- Carries a spring bolt that latches a cabinet door at its foot; a second one, turned over, serves the head. 800 a year.
- Datum: the door's end and its back face.
- Spring bolt: axis 35 behind the back face, parallel to it. M16 × 1.5 thread, 26 long under a hexagon seat; the 8 mm pin projects 8 further and must end 21.5 from the door's end. Its nut is 24 across flats.
- Door's back: 1 mm liner on a 3 mm steel leg that ends 86 from the door's end. Two 4.3 mm holes for 4 mm blind rivets, 36 apart and centred on the bolt, lie 71 from the end.
- A strip on the door's back starts 33 to one side of the bolt's axis.
- Load: 100 N pulled at the latch, with the other bolt still parked, puts 100 × 447 / 374 = 120 N on the pin, away from the door, 25.5 from its end.
- Dry room, mild detergent.

The pin's tip fixes the height: 21.5 + 8 + 26 puts the hexagon's seat 55.5 mm from the door's end. An angle with one bend does the job, its foot carrying the bolt at that height and its leg lying on the door.

The leg ends 86 mm from the door's end, exactly where the steel behind the liner ends. The bracket is 60 mm wide, 3 mm clear of the neighbouring strip. The foot runs 14 mm past the bolt's axis, just enough to support the nut's corners.

The leg is stressed most at its rivet holes, 45.5 mm from the pull. In 3 mm sheet, 120 × 45.5 / 77 = 71 MPa, against 140 at which DC01 may yield. In 2 mm it would be about 159 MPa.

It is laser cut and bent with a 3 mm inside radius. Tumbling breaks the edges, since hands reach here for the knob, and powder coating follows.

The model, in CadQuery:

```python
"""Catch bracket. The door's back face is y = 0, and the door's end is z = -52.5."""

import cadquery as cq

THICK = 3
RIVET_HOLE = 4.3
SIDES = (-1, 1)
DOOR_T = 37
CAP_RIVET_Z = 71
CATCH_Y = 72
CATCH_THREAD = 26
CATCH_GAP = 17
BRACKET_W, BRACKET_PITCH = 60, 36
REBATE = 12.5  # the door's end laps the cabinet's floor by this

CATCH_RISE = CATCH_GAP + CATCH_THREAD
rivet_z = CAP_RIVET_Z - REBATE - CATCH_RISE + THICK
hole = 16.4
out = CATCH_Y - DOOR_T
high = rivet_z + 15
foot = out + 14

# An angle with its outer corner on the x axis: the leg stands up, the foot points to +y
angle = (
    cq.Workplane("YZ")
    .polyline([(0, high), (0, 0), (foot, 0), (foot, THICK), (THICK, THICK), (THICK, high)])
    .close()
    .extrude(BRACKET_W / 2, both=True)
    .edges("<Y and <Z")
    .fillet(2 * THICK)
    .edges(cq.selectors.NearestToPointSelector((0, THICK, THICK)))
    .fillet(THICK)
    .edges("(|Y and >Z) or (|Z and >Y)")
    .fillet(5)
)

rivet_holes = (
    cq.Workplane("XZ")
    .pushPoints([(s * BRACKET_PITCH / 2, rivet_z) for s in SIDES])
    .circle(RIVET_HOLE / 2)
    .extrude(THICK, both=True)
)
catch_hole = cq.Workplane("XY").center(0, out).circle(hole / 2).extrude(THICK, both=True)

result = angle.cut(rivet_holes).cut(catch_hole)
```
